This end piece bolts a servo motor to a robot arm and carries its front bearing. 8,000 a year. Datum: flange face and shaft axis; stations run rearward.

- Arm: recess 110 H7, 4 deep; four M8 on a 130 circle, on the diagonals, fitted from behind with 16 mm washers.
- Housing: meets at 24; bore 101 H7, 6.5 deep, sealed by a 1.5 mm O-ring. Section a cross, 120 across flats, arms 72 wide.
- Four M5 tie screws at (50, 28) and each quarter turn reach 11.5 past the joint, 5 kN each, 8.3 kN hot. A 3 mm dowel at (0, −55.5) enters by 4.
- Bearing 52 x 15 from 14 to 29, sliding, with 2 mm for a wave spring in front.
- Shaft seal 35 x 7 from 3 to 10; shaft 20 there.
- Winding behind 30, between radii 30 and 47.
- Loads: 841 N at the bearing, 30 N m. Oil in front, about 100 °C.

Pilot, bearing, seal and spigot must share one axis, while the rest is thin wall and open corners. A die casting in A380 gives that form, and turning with 0.5 mm of stock gives the seats.

The flange is 11 mm thick. Its bolt seats are faced to leave 7.5 mm under the washers, and the corners behind them are notched for the key, with walls flared 7° for draft and strength. A 4.5 mm web joins the bearing hub to the rim. Eight ribs, 3 mm at their tips, stiffen it against the 841 N.

The bearing bore runs from 30 to 12 mm, which leaves the spring its 2 mm. A lip of 26 mm bore separates bearing and seal. The spigot is 100.96 mm; its groove leaves 1.15 mm to the housing's bore, so the O-ring is squeezed by 23%. M5 threads 14 mm deep take the tie screws' 11.5 mm. Pockets and core pins in the joint face keep the arms from becoming thick lumps that would shrink porous.

CAD program (CadQuery, mm):

```python
"""Front shield. Z = 0 is the flange face and Z points to the arm, so the brief's stations are negative here; X and Y are as seen from the arm."""

import math
import cadquery as cq

SIDE = 120
ARM = 72
NOTCH_R = 6
HALF = SIDE / 2
FRONT_L = 24
TIP_WALL = 4
STOCK = 0.5
ROOT_R = 1.5
DRAFT_OUT = 1
DRAFT_IN = 2.5
POCKET_SPAN = (-31.5, 23)
POCKET_FROM = 51.5
POCKET_R = 1.8
FLOOR_R = 0.8
DOWEL_LAND = 3  # half the web that holds the dowel
THREAD_CORE, SIDE_PIN, SIDE_CORE = (4.1, 13), (43.7, 31), (4.6, 16)  # the lead of an M5 thread, and the pin between a tie screw and the notch
LEAD = 0.5  # lead-in chamfers
REGISTER_D = 101
SPIGOT_L = 6
SPIGOT_BORE = 94
SPIGOT_D, SPIGOT_MOUTH = REGISTER_D - 0.04, SPIGOT_BORE + 1.2
GLAND_DEPTH = 1.15
GLAND_W = 2.1
GLAND_AT = 2
TIE = (50, 28)
DOWEL = (0, -55.5)
DOWEL_D = 3
DOWEL_DEPTH = 4.1
TAP_DRILL = {3: 2.5, 4: 3.3, 5: 4.2, 6: 5}
FLANGE_T, FLANGE_D = 11, 159
PILOT_D, PILOT_H, PILOT_BORE = 110, 3.5, 101
BOLT_PCD, BOLT_HOLE, BOLT_SEAT, BOLT_SEAT_AT = 130, 9, 17, -7.5  # the seats take washers ISO 7089
FLARE, NOTCH_FILLET, FRONT_EDGE_R = 7, 3.5, 2
WEB_FRONT, WEB_BACK = -8, -12
FRONT_HUB_D, FRONT_HUB_END, SEAL_BOSS_D, FRONT_LIP_D = 60, -30, 43, 26
RIBS, RIB_T, RIB_END = 8, 3, -22
TIE_THREAD = 14
RECESS, RECESS_DEPTH = [(51, 26, 1.5), (56, 26, 1.5), (56, 39, 1.5), (41.5, 39, 1.5)], 4  # cored in the flange face on both sides of a bolt
FRONT_POCKET_DEPTH, OUTER_PIN = 17.5, (55, 31.8)
FRONT_BEARING = (25, 52, 15)
SEAL, SEAL_AT = (20, 35, 7), -10


def lean(depth, angle):
    return abs(depth) * math.tan(math.radians(angle))


def polar(radius, angle):
    return radius * math.cos(math.radians(angle)), radius * math.sin(math.radians(angle))


def four(point):
    """A point and its three fellows, a quarter turn apart."""
    x, y = point
    return [(x, y), (-y, x), (-x, -y), (y, -x)]


TIES = four(TIE)
BOLTS = four(polar(BOLT_PCD / 2, 45))


def outline(corners):
    """A sketch through corners (u, v), or (u, v, radius) where they are rounded."""
    wire = cq.Wire.makePolygon([cq.Vector(c[0], c[1], 0) for c in corners], close=True)
    sketch = cq.Sketch().face(wire)
    for corner in corners:
        if len(corner) > 2:
            nearest = cq.selectors.NearestToPointSelector((corner[0], corner[1], 0))
            sketch = sketch.reset().vertices(nearest).fillet(corner[2])
    return sketch.reset()


def turned(*corners):
    """A half section (radius, z), revolved about Z."""
    return cq.Workplane("XZ").placeSketch(outline(corners)).revolve(360, (0, 0, 0), (0, 1, 0))


def at_points(tool, points, z):
    return cq.Workplane("XY", origin=(0, 0, z)).pushPoints(points).eachpoint(lambda loc: tool.val().moved(loc), True)


def around(tool, count):
    """Copies of a tool, spread evenly about Z."""
    return cq.Workplane("XY").polarArray(0, 0, 360, count).eachpoint(lambda loc: tool.val().moved(loc), True)


def hole(d, depth, drill):
    """A tapped or reamed blind hole that goes up from z = 0 and runs on at the size of its drill."""
    end = depth + 2 * (d - drill)
    return turned((0, -1), (d / 2, -1), (d / 2, depth), (drill / 2, depth), (drill / 2, end), (0, end + lean(drill / 2, 20)))


def bored(contour):
    """All that lies between a bore's contour and the axis."""
    return turned(*contour, (0, contour[-1][1]), (0, contour[0][1]))


def arm_hollow(y0, y1):
    """A hollow in the arm that points along X, between a round wall and the outer one."""
    x = HALF - TIP_WALL + STOCK
    middle = (y0 + y1) / 2
    low, mid, high = [(math.sqrt(POCKET_FROM**2 - y**2), y) for y in (y0, middle, y1)]
    return (
        cq.Sketch()
        .segment(low, (x, y0))
        .segment((x, y0), (x, y1))
        .segment((x, y1), high)
        .arc(high, mid, low)
        .assemble()
        .reset()
        .vertices()
        .fillet(POCKET_R)
        .reset()
    )


def pockets():
    """The cores that lighten the arms from the joint face. The lower arm keeps a web for the dowel."""
    hollows = []
    for angle in range(0, 360, 90):
        spans = [(POCKET_SPAN[0], -DOWEL_LAND), (DOWEL_LAND, POCKET_SPAN[1])] if angle == 270 else [POCKET_SPAN]
        for span in spans:
            hollows.append(arm_hollow(*span).moved(cq.Location(cq.Vector(0, 0, 0), cq.Vector(0, 0, 1), angle)))
    return (
        cq.Workplane("XY", origin=(0, 0, -FRONT_L - 2 * STOCK))
        .placeSketch(*hollows)
        .extrude(FRONT_POCKET_DEPTH + 2 * STOCK, taper=DRAFT_IN)
        .faces(">Z")
        .edges()
        .fillet(FLOOR_R)
    )


def core_pins(points, d, depth):
    """The pins that core blind holes and the leads of drilled ones; the shorter a pin, the more draft it has."""
    draft = 10 / math.sqrt(depth)
    end = depth + STOCK
    pin = turned((0, -2 * STOCK), (d / 2, -2 * STOCK), (d / 2, 0), (d / 2 - lean(end, draft), end), (0, end))
    return at_points(pin, points, -FRONT_L - STOCK)


FRONT_SEAT_R = FRONT_BEARING[1] / 2
FRONT_BORE = [(FRONT_SEAT_R + LEAD, FRONT_HUB_END), (FRONT_SEAT_R, FRONT_HUB_END + LEAD), (FRONT_SEAT_R, WEB_BACK), (FRONT_LIP_D / 2, WEB_BACK), (FRONT_LIP_D / 2, SEAL_AT + 2 * STOCK)]
SEAL_BOSS_AT = SEAL_AT + SEAL[2]
SEAL_BORE = [(SEAL[1] / 2 + 0.4, SEAL_BOSS_AT), (SEAL[1] / 2, SEAL_BOSS_AT - 1), (SEAL[1] / 2, SEAL_AT), (FRONT_LIP_D / 2 - 0.5, SEAL_AT)]
PILOT_CONTOUR = [(PILOT_BORE / 2 - 1, PILOT_H), (PILOT_D / 2 - LEAD, PILOT_H), (PILOT_D / 2, PILOT_H - LEAD), (PILOT_D / 2, 0), (FLANGE_D / 2 + 1, 0)]


def spigot_stock():
    """All that the lathe takes off round the spigot and its joint face."""
    end, r = -FRONT_L - SPIGOT_L, SPIGOT_D / 2
    inside, outside = SPIGOT_BORE / 2 - 1, FLANGE_D / 2 - 6
    return turned((inside, end), (r - 0.4, end), (r, end + 1), (r, -FRONT_L), (outside, -FRONT_L), (outside, end - 2), (inside, end - 2))


def gland():
    """The groove for the O-ring of the spigot."""
    bore, outside = REGISTER_D / 2 - GLAND_DEPTH, (REGISTER_D + 1) / 2
    z0, z1 = -FRONT_L - GLAND_AT, -FRONT_L - GLAND_AT - GLAND_W
    return turned((bore, z0), (outside, z0), (outside, z1), (bore, z1))


def corner_notch():
    """The room behind one ear of the flange."""
    near, far = ARM / 2 - lean(2, FLARE), HALF + 20
    return (
        cq.Workplane("XY", origin=(0, 0, -FRONT_L - 2))
        .placeSketch(outline([(near, near, NOTCH_R), (far, near), (far, far), (near, far)]))
        .extrude(FRONT_L + 2 - FLANGE_T, taper=FLARE)
        .faces(">Z")
        .edges()
        .filter(lambda e: max(e.Center().x, e.Center().y) < far - 5)
        .fillet(NOTCH_FILLET)
    )


def on_notch_rim(edge):
    """Whether the edge lies where a notch meets a flat."""
    middle = edge.positionAt(0.5)
    near, far = sorted((abs(middle.x), abs(middle.y)))
    return far > HALF - 1 and near < HALF - 9 and -FRONT_L < middle.z < 0.1 - FLANGE_T


def outer_form():
    """The outer form of the casting, with the cores of its joint face."""
    length = FRONT_L + 2 * STOCK
    r = FLANGE_D / 2
    flange = (
        cq.Workplane("XY", origin=(0, 0, STOCK))
        .rect(SIDE, SIDE)
        .extrude(-length, taper=DRAFT_OUT)
        .intersect(turned((0, STOCK), (r, STOCK), (r - lean(length, DRAFT_OUT), STOCK - length), (0, STOCK - length)))
    )
    pilot = cq.Workplane("XY").circle(PILOT_D / 2 + STOCK).extrude(PILOT_H + STOCK)
    spigot = cq.Workplane("XY", origin=(0, 0, -FRONT_L)).circle(SPIGOT_D / 2 + STOCK / 2).extrude(-SPIGOT_L - STOCK)
    return (
        flange.cut(around(corner_notch(), 4))
        .edges()
        .filter(on_notch_rim)
        .fillet(FRONT_EDGE_R)
        .union(pilot)
        .union(spigot)
        .cut(pockets())
        .cut(core_pins(TIES + four(OUTER_PIN), *THREAD_CORE))
        .cut(core_pins(four(SIDE_PIN), *SIDE_CORE))
    )


def front_core():
    """The core inside the pilot."""
    web = WEB_BACK - STOCK
    top, seal, lip = PILOT_H + 2, SEAL[1] / 2 - STOCK, FRONT_LIP_D / 2 - STOCK
    return turned(
        (0, top), (PILOT_BORE / 2, top), (PILOT_BORE / 2 - lean(top - WEB_FRONT, DRAFT_IN), WEB_FRONT, ROOT_R),
        (SEAL_BOSS_D / 2 + lean(SEAL_BOSS_AT - WEB_FRONT, 2 * DRAFT_IN), WEB_FRONT, ROOT_R), (SEAL_BOSS_D / 2, SEAL_BOSS_AT), (seal + 0.2, SEAL_BOSS_AT),
        (seal - 0.3, SEAL_AT + STOCK, 0.8), (lip, SEAL_AT + STOCK), (lip - 0.3, web), (0, web),
    )


def recesses():
    """The cores of the recesses in the flange face."""
    pair = (
        cq.Workplane("XY", origin=(0, 0, -RECESS_DEPTH))
        .placeSketch(outline(RECESS), outline([(y, x, r) for x, y, r in RECESS[::-1]]))
        .extrude(RECESS_DEPTH + 2 * STOCK, taper=-2 * DRAFT_IN)
        .faces("<Z")
        .edges()
        .fillet(FLOOR_R)
    )
    return around(pair, 4)


def rear_core():
    """The core inside the spigot, with room for the hub and its ribs."""
    web = WEB_BACK - STOCK
    root = RIB_T / 2 + lean(web - RIB_END, 3)
    flank = [(root + 3, web + 1), (root + 3, web), (root, web, ROOT_R), (RIB_T / 2, RIB_END, 1)]
    rib = (
        cq.Workplane("YZ", origin=(FRONT_HUB_D / 2 - 1, 0, 0))
        .placeSketch(outline([*flank, *[(-c[0], *c[1:]) for c in flank[::-1]]]))
        .extrude((SPIGOT_MOUTH - FRONT_HUB_D) / 2 + 2)
    )
    end, seat = -FRONT_L - SPIGOT_L - 2, FRONT_BEARING[1] / 2 - STOCK / 2
    taper = lean(FRONT_HUB_END - web, DRAFT_IN)
    core = turned(
        (0, end), (SPIGOT_MOUTH / 2, end), (SPIGOT_MOUTH / 2 - lean(end - web, DRAFT_IN), web, ROOT_R), (FRONT_HUB_D / 2 + taper, web, ROOT_R),
        (FRONT_HUB_D / 2, FRONT_HUB_END), (seat, FRONT_HUB_END), (seat - taper, web, 0.8), (0, web),
    )
    return core.cut(around(rib, RIBS))


bolt_holes = cq.Workplane("XY").pushPoints(BOLTS).circle(BOLT_HOLE / 2).extrude(-FLANGE_T - 5)
bolt_seats = cq.Workplane("XY", origin=(0, 0, BOLT_SEAT_AT)).pushPoints(BOLTS).circle(BOLT_SEAT / 2).extrude(-10)

shield = (
    outer_form()
    .cut(front_core())
    .cut(recesses())
    .cut(rear_core())
    .cut(spigot_stock())
    .cut(gland())
    .cut(bored(FRONT_BORE))
    .cut(turned(*PILOT_CONTOUR, (PILOT_CONTOUR[-1][0], PILOT_H + 2), (PILOT_CONTOUR[0][0], PILOT_H + 2)))
    .cut(bored(SEAL_BORE))
    .cut(bolt_holes)
    .cut(bolt_seats)
    .cut(at_points(hole(5, TIE_THREAD, TAP_DRILL[5]), TIES, -FRONT_L))
    .cut(at_points(hole(DOWEL_D, DOWEL_DEPTH, DOWEL_D - 0.3), [DOWEL], -FRONT_L))
)

result = shield
```
